Three legs of a walking robot also carry a driven wheel on the shin. Each shin has two side plates, 24 mm apart; this is the one on the wheel's side.

- Datum: the knee axis, mm, x along the knee servo.
- Knee servo: M2.5 threads at (31, ±7.5). Its case, up to x = 27 and y = ±11, is thicker than the gap and must stay clear.
- Wheel servo, inside the gap: a 17 mm collar at (82, −25) comes through the plate; M2.5 threads at (62.5, −4.6) and (55.4, −15.5).
- Spacer: M2.5 at (101.1, −47.1).
- Foot: M2.5 at (110.7, −62.9) and (114.3, −70.1); its shoulder runs from (109, −78) to (123, −70).
- Toe at (128, −123): 14 N sideways.
- The 66 mm wheel runs 4 mm outside the plate.
- 15 a year.

With the wheel so close outside, the plate has to be flat, and the collar has to pass through it. I use 2 mm 6061-T6, laser-cut, with a 17.2 mm hole for the collar.

A side push at the toe bends the shin. At the wheel axis, 108 mm from the toe, that is 14 N × 0.108 m = 1.5 N m. The two plates, 26 mm between their middles, carry it as 58 N of pull and push. Beside the collar hole 5.7 mm of metal is left on each edge: 2 × 5.7 × 2 = 23 mm², or 2.5 MPa. Each plate also bends by itself between the wheel servo's screws and the spacer, 56 mm apart: half the push, 7 N × 28 mm = 196 N mm. The windows leave about 10 mm of width there, 10 × 2² / 6 = 6.7 mm³, which adds 29 MPa. The sum, about 32 MPa, is far below the 240 MPa at which 6061-T6 yields. So the rest can be opened up with windows, which save weight.

The outline follows two arcs from the servo to the foot, about 29 mm apart at the wheel. A notch clears the knee servo's case by 0.3 mm, and a narrow arm runs on along its upper edge. The lower end is cut to butt on the foot's shoulder, so the screws do not carry the push alone.

The part in build123d (millimetres):

```python
"""Shank axle plate."""

from build123d import *

SHEET = 2
CLEAR = 2.9
SERVO_W = 22
SERVO_BACK = 27
LUG_HOLES = [(31, -7.5), (31, 7.5)]
OUTER_ARC = [(48, 14.5), (93, -16), (123, -70)]
INNER_ARC = [(38, -11.5), (74, -37), (109, -78)]
SERVO_GAP = 0.3
TRUSS = [[(0.0, 0.3), (0.0, 0.84), (0.075, 0.84)], [(0.03, 0.16), (0.125, 0.8), (0.135, 0.16)]]
WINDOW_COLUMNS = [(0.14, 0.44), (0.56, 0.86)]
WHEEL_ROWS = [(0.235, 0.335), (0.545, 0.68)]
ANKLE_ROW, ANKLE_COLUMNS = (0.745, 0.93), [(0.14, 0.33), (0.67, 0.86)]
AXLE_AT, CALF_AT, FOOT_AT = 0.44, 0.712, (0.885, 0.96)
WHEEL_SERVO_HEADING = 147
WHEEL_SERVO_HOLES = [(27.5, -6.5), (27.5, 6.5)]
COLLAR_D = 17
CUT = Mode.SUBTRACT


def on_shank(along, across=0.5):
    inner, outer = (Edge.make_three_point_arc(*arc) @ along for arc in (INNER_ARC, OUTER_ARC))
    point = inner + (outer - inner) * across
    return point.X, point.Y


def nearest(vertices, points):
    return [vertices.sort_by_distance((x, y, 0))[0] for x, y in points]


AXLE = on_shank(AXLE_AT)
SHIN_HOLES = [tuple((Pos(*AXLE) * Rot(0, 0, WHEEL_SERVO_HEADING) * Pos(*hole)).position)[:2] for hole in WHEEL_SERVO_HOLES]
CALF_HOLE, FOOT_HOLES = on_shank(CALF_AT), [on_shank(along) for along in FOOT_AT]


def shank_blank(rows):
    back, flank = SERVO_BACK + SERVO_GAP, SERVO_W / 2 + SERVO_GAP
    cells = [(row, column) for row in rows for column in WINDOW_COLUMNS] + [(ANKLE_ROW, column) for column in ANKLE_COLUMNS]
    with BuildSketch() as windows:
        for corners in TRUSS + [[(a, c), (a, d), (b, d), (b, c)] for (a, b), (c, d) in cells]:
            Polygon(*[on_shank(*corner) for corner in reversed(corners)], align=None)
        fillet(windows.vertices(), 1)
    with BuildPart() as plate:
        with BuildSketch() as outline:
            with BuildLine():
                ThreePointArc(*INNER_ARC)
                Line(INNER_ARC[-1], OUTER_ARC[-1])
                ThreePointArc(*reversed(OUTER_ARC))
                Polyline(OUTER_ARC[0], (0, OUTER_ARC[0][1]), (0, flank), (back, flank), (back, INNER_ARC[0][1]), INNER_ARC[0])
            make_face()
            fillet(nearest(outline.vertices(), (OUTER_ARC[0], INNER_ARC[0])), 8)
            fillet(nearest(outline.vertices(), ((0, OUTER_ARC[0][1]), (0, flank), (back, INNER_ARC[0][1]))), 1.2)
            add(windows.sketch, mode=CUT)
        extrude(amount=SHEET)
        with Locations(*LUG_HOLES, *SHIN_HOLES, CALF_HOLE, *FOOT_HOLES):
            Hole(CLEAR / 2)
    return plate.part


with BuildPart() as plate:
    add(shank_blank(WHEEL_ROWS))
    with Locations(AXLE):
        Hole(COLLAR_D / 2 + 0.1)

result = plate.part
```
